This piece carries a wheel between two ball joints, at any corner of a sprung delivery robot; 40 are needed a year. The wheel's 20 mm fixed axle runs along x through the origin and the kingpin line is z. M10 screws, tightened to 30 N m, hold the balls, whose near faces are at z = ±55 mm. Spacers 13 mm long stand against both balls. The lower one has a 13 mm pilot, 4 mm long; the upper one stands on an 8 mm steering lever, located by two 8 mm pins at y = ±16 mm. A brake bracket lies on the outboard face, x = 14 mm, with M6 screws at y = ±18, z = −14 mm. The tyre's middle is 83 mm outboard and may take 1,250 N upward.

The stack of lever and spacers puts the top at z = 34 mm and the foot at −42 mm. Between them a plain block, 28 × 50 mm, is enough. Milling it from 6061-T6 takes four set-ups, and 40 a year would not repay a casting pattern.

The wheel load gives 1,250 × 83 / 122 = 850 N sideways at each ball. The lower ball, whose wishbone carries the spring, also takes the 1,250 N itself, which makes 1,510 N in all. Beside the axle bore two lands remain, 15 mm wide and 28 mm deep, and they see about 15 MPa: 13 from bending and 1.5 from the direct pull. Threads and seats set the size, not strength.

The M10 threads stop 14 mm from the axle's centre, 4 mm clear of its bore, which still leaves 20 mm of thread at the top. Below, a 4.5 mm deep recess takes the spacer's pilot. All holes are symmetrical about y = 0, so one piece fits left and right.

CAD program (build123d, mm):

```python
"""Knuckle. Kingpin on z, axle on x. One piece serves all four corners."""

from math import radians, tan
from build123d import *

PITCH = {3: 0.5, 4: 0.7, 5: 0.8, 6: 1, 8: 1.25, 10: 1.5}
TAP_RUN_OUT = 3  # pitches that a blind hole is drilled past its thread
LEAD_IN = 0.5  # chamfer at the mouth of a fit
KNUCKLE_X, KNUCKLE_Y, KNUCKLE_TOP, KNUCKLE_FOOT = 28, 50, 34, 42
KINGPIN_D, KINGPIN_TAP = 10, 14  # the threads end this far from the axle
DOWEL_D, DOWEL_Y, DOWEL_DEPTH, DOWEL_PILOT = 8, 16, 12, (7.8, 13.5)
PILOT_D = 13
PILOT_DEPTH = 4.5
BRACKET_SCREWS = [(-18, -14), (18, -14)]
BRACKET_TAP = 13
AXLE_D = 20
LOW = (Align.CENTER, Align.CENTER, Align.MIN)
SIDES = (1, -1)
X = Vector(1, 0, 0)
Z = Vector(0, 0, 1)


def turned(*profile):
    """A piece turned about z from its half section, as radius and place."""
    with BuildPart() as piece:
        with BuildSketch(Plane.XZ):
            Polygon(*profile, align=None)
        revolve(axis=Axis.Z)
    return piece.part


def blind_hole(d, depth, drill, drilled):
    """The room of a tapped or reamed hole that runs down from z = 0, with its pilot and the drill's point."""
    return turned((0, 0), (d / 2, 0), (d / 2, -depth), (drill / 2, -depth), (drill / 2, -drilled), (0, -drilled - drill / 2 * tan(radians(31))))


def tapped(d, depth):
    return blind_hole(d, depth, round(d - PITCH[d], 1), depth + TAP_RUN_OUT * PITCH[d])


def aim(point, way):
    """A place whose z axis points along way."""
    return Plane(origin=point, z_dir=way).location


with BuildPart() as knuckle:
    with BuildSketch(Plane.XY.offset(-KNUCKLE_FOOT)):
        Rectangle(KNUCKLE_X, KNUCKLE_Y)
    extrude(amount=KNUCKLE_FOOT + KNUCKLE_TOP)
    chamfer(knuckle.edges().filter_by(Axis.X), 3)
    with Locations(aim((KNUCKLE_X / 2, 0, 0), X)):
        CounterSinkHole(AXLE_D / 2, AXLE_D / 2 + LEAD_IN, KNUCKLE_X, 90)
    with Locations(*[aim((KNUCKLE_X / 2, y, z), X) for y, z in BRACKET_SCREWS]):
        add(tapped(6, BRACKET_TAP), mode=Mode.SUBTRACT)
    Cylinder((KINGPIN_D - PITCH[KINGPIN_D]) / 2, 2 * KNUCKLE_FOOT, mode=Mode.SUBTRACT)
    with Locations(*[aim((0, 0, s * KINGPIN_TAP), Z * s) for s in SIDES]):
        Cylinder(KINGPIN_D / 2, KNUCKLE_FOOT, align=LOW, mode=Mode.SUBTRACT)
    with Locations(aim((0, 0, -KNUCKLE_FOOT), -Z)):
        Hole(PILOT_D / 2, PILOT_DEPTH)
    with Locations(*[(0, s * DOWEL_Y, KNUCKLE_TOP) for s in SIDES]):
        add(blind_hole(DOWEL_D, DOWEL_DEPTH, *DOWEL_PILOT), mode=Mode.SUBTRACT)

result = knuckle.part
```
